The left shoulder of a toy robot is a ball of radius 17, split into a front and a rear half. You design the rear one. The child turns the arm by hand, all the way round, and may swing the 0.47 kg toy by its fist: 23 N, about 20 mm outboard of the body.

Origin at the ball's centre, x outward, y up, z forward; the halves meet at z 0.

- The body has two bearings, 11.3 across: a rib from x -23.5 to -21.7 and a wall from -11.3 to -9.3. A 2 mm O-ring, 11 inside, lies inboard of the rib and must be squeezed to 1.55.
- The arm's tube, 15.5 across, comes up from below, leaning 12 degrees inward as it rises. Its axis passes 1.3 outboard of the centre, and its top is 4.4 above it. It has a 7.6 cross hole at (1.9, -2.9) on your side.
- Through a 4.9 hole opposite, the front half's 4.6 post reaches z -1, for a 2.3 × 7 screw from behind.
- Along the outer seam the front half's wall has a step on its inside, 0.8 deep, which leaves the outer 0.76 of the wall standing.

Volume: 100,000 a year.

Half of the ball and half of its stub are one shell of injection-moulded ABS, with walls of 1.6. That way no joint lies between ball and bearing.

The stub has a radius of 5.5, for 0.15 of play in the bearings. With both halves its section modulus is 98 mm³, so 23 N at 20 mm gives about 5 MPa. At its end a collar of radius 7.6 faces the O-ring at x -25.05, which leaves the ring its 1.55. The collar also keeps the arm from being pulled out. A low disc round the stub rubs on the body at x -9.3; the ball's flat stays 0.3 clear.

A rib with a rounded notch cradles the tube 3 mm above the centre, far from the rim where the tube leaves the ball. A 7.3 column passes through the tube's cross hole and meets the front post, with a sunk well for the screw's head. So the screw also pins the tube.

A tongue 0.7 high lines up the outer seam.

The part in CadQuery (millimetres):

```python
"""Shoulder ball rear left."""

import math
import cadquery as cq

DRAFT = 1.0
PIN_DRAFT = 0.7
RIB = 1.3
LIMB_WALL = 1.6
LINE_W, LINE_DEEP = 0.6, 0.35  # moulded panel lines
LIP_H, LIP_PLAY = 0.7, 0.08  # the stepped lip in the seams
FAR = 45  # beyond every shell
CLEARANCE, POST_D, WELL_D, TUBE_D, WELL_FLOOR, SOCKET = 2.6, 4.6, 4.9, 7.3, 1.6, 1.0
SHOULDER_X = 52
FLANGE_X = (37.7, 42.7)
STUB_R, COLLAR_R, BEARING_X, RING_CORD, RING_SQUEEZE = 5.5, 7.6, 28.5, 2, 0.45
BALL_R, BALL_FLAT = 17, -9
BALL_PANEL = [(-0.8, 22), (-3.5, -8.5), (8, -8), (22, -1), (22, 22)]
PANEL_CORNERS = [(-3.5, -8.5, 3), (8, -8, 20)]  # x, y, corner radius
ARM_LEAN, LINK_X, LINK_D = 12, 1.3, 15.5
LINK_CRADLE = 3
LINK_SCREW = -3.2


def slope(degrees):
    return math.tan(math.radians(degrees))


def leaned(body):
    """A body of the forearm, turned to the lean of the arm."""
    return body.rotate((0, 0, 0), (0, 0, 1), ARM_LEAN)


def pin(d, z0, z1, draft):
    """A round pin on the screw's axis, d across at z0, narrowing toward z1 by its draft."""
    length = abs(z1 - z0)
    return cq.Workplane(
        obj=cq.Solid.makeCone(
            d / 2,
            d / 2 - length * slope(draft),
            length,
            cq.Vector(LINK_X, LINK_SCREW, z0),
            cq.Vector(0, 0, z1 - z0),
        )
    )


def turned(*profile):
    """The rear half of a body about x, from (x, radius) points."""
    points = [(profile[0][0], 0), *profile, (profile[-1][0], 0)]
    return cq.Workplane("XY").polyline(points).close().revolve(180, (0, 0, 0), (-1, 0, 0))


def ball_body(inset=0):
    """The ball with its stub, whose collar stands behind the torso's inner bearing."""
    collar = BEARING_X - RING_CORD + RING_SQUEEZE - SHOULDER_X
    thrust = FLANGE_X[1] - SHOULDER_X
    if inset:
        stub = turned((collar - 3, STUB_R - inset), (0, STUB_R - inset))
    else:
        stub = turned(
            (collar - 1.7, 2),
            (collar - 1.6, COLLAR_R),
            (collar - 0.05, COLLAR_R),
            (collar, STUB_R),
            (thrust, STUB_R),
            (thrust + 0.05, STUB_R + 2),
            (BALL_FLAT - 0.1, STUB_R + 2.6),
            (BALL_FLAT + 0.15, BALL_R - 5),
            (0, BALL_R - 5),
        )
    radius = BALL_R - inset
    ball = (
        cq.Workplane("XY")
        .moveTo(-radius, 0)
        .threePointArc((0, radius), (radius, 0))
        .close()
        .revolve(180, (0, 0, 0), (-1, 0, 0))
        .intersect(turned((BALL_FLAT + inset - 0.1, 1), (BALL_FLAT + inset + 0.3, 20), (30, 20)))
    )
    return stub.union(ball)


def link_room(y0, y1):
    radius = LINK_D / 2 + 0.04
    room = turned((y0, radius), (y1, radius)).rotate((0, 0, 0), (0, 0, 1), 90)
    return leaned(room.translate((LINK_X, 0, 0)))


def link_cradle(y, start):
    length, width = 20 - start, RIB - 0.2
    growth = 2 * FAR * slope(PIN_DRAFT)
    rib = (
        cq.Workplane("XY", origin=((start + 20) / 2, y, 0))
        .rect(length, width)
        .workplane(offset=-FAR)
        .rect(length + growth, width + growth)
        .loft(ruled=True)
    )
    return leaned(rib).cut(link_room(y - 3, y + 3))


def lip_band(z, near, far, short):
    """The lip's outline at height z, between two depths under the skin."""
    margin = math.degrees(short / BALL_R)
    first, last = -36 + margin, 114 - margin
    angles = [math.radians(first + (last - first) * k / 10) for k in range(11)]
    outer, inner = (
        [((BALL_R - depth) * math.cos(a), (BALL_R - depth) * math.sin(a)) for a in angles]
        for depth in (near, far)
    )
    inner.reverse()
    return (
        cq.Workplane("XY", origin=(0, 0, z))
        .spline(outer)
        .lineTo(*inner[0])
        .spline(inner[1:], includeCurrent=True)
        .close()
        .val()
    )


def panel(inset=0):
    """The panel's outline as a prism below the seam, drawn in by inset."""
    outline = cq.Workplane("XY", origin=(0, 0, -1)).polyline(BALL_PANEL).close()
    if inset:
        outline = outline.offset2D(-inset)
    body = outline.extrude(1 - FAR)
    for x, y, radius in PANEL_CORNERS:
        corner = cq.selectors.NearestToPointSelector((x, y, -(FAR + 1) / 2))
        body = body.edges("|Z").edges(corner).fillet(radius - inset)
    return body


# A half shell: the tube and the cradle stand in its room and end in its wall
joint = -SOCKET
tube = leaned(pin(TUBE_D, joint + SOCKET, -FAR, -PIN_DRAFT))
cradle = link_cradle(LINK_CRADLE, BALL_FLAT + 0.6)
room = ball_body(LIMB_WALL).union(link_room(-BALL_R - 2, -8)).cut(tube).cut(cradle)
half = ball_body().cut(room)

# The rear half gets the tongue of the stepped lip
near, far, short = (LIMB_WALL + LIP_PLAY) / 2, LIMB_WALL - 0.04, 0.3
lean = LIP_H * slope(2 * DRAFT)
lip = cq.Solid.makeLoft(
    [lip_band(0, near, far, short), lip_band(LIP_H, near + lean, far - lean, short + lean)],
    True,
)
half = half.union(cq.Workplane(obj=lip))

# A thin band along the panel's outline, cut LINE_DEEP under the skin
panel_line = panel().cut(panel(LINE_W)).cut(cq.Workplane("XY").sphere(BALL_R - LINE_DEEP))
half = half.cut(panel_line)

# The well for a screw's head, the hole for its shank, and the socket that takes the post
head = pin(WELL_D, joint - WELL_FLOOR, -FAR, -PIN_DRAFT)
shank = cq.Workplane("XY", origin=(LINK_X, LINK_SCREW, joint - 2)).circle(CLEARANCE / 2).extrude(2.5)
socket = pin(POST_D + 0.2, joint, joint + SOCKET + 0.01, -2)
half = half.cut(leaned(head)).cut(leaned(shank)).cut(leaned(socket))

result = half
```
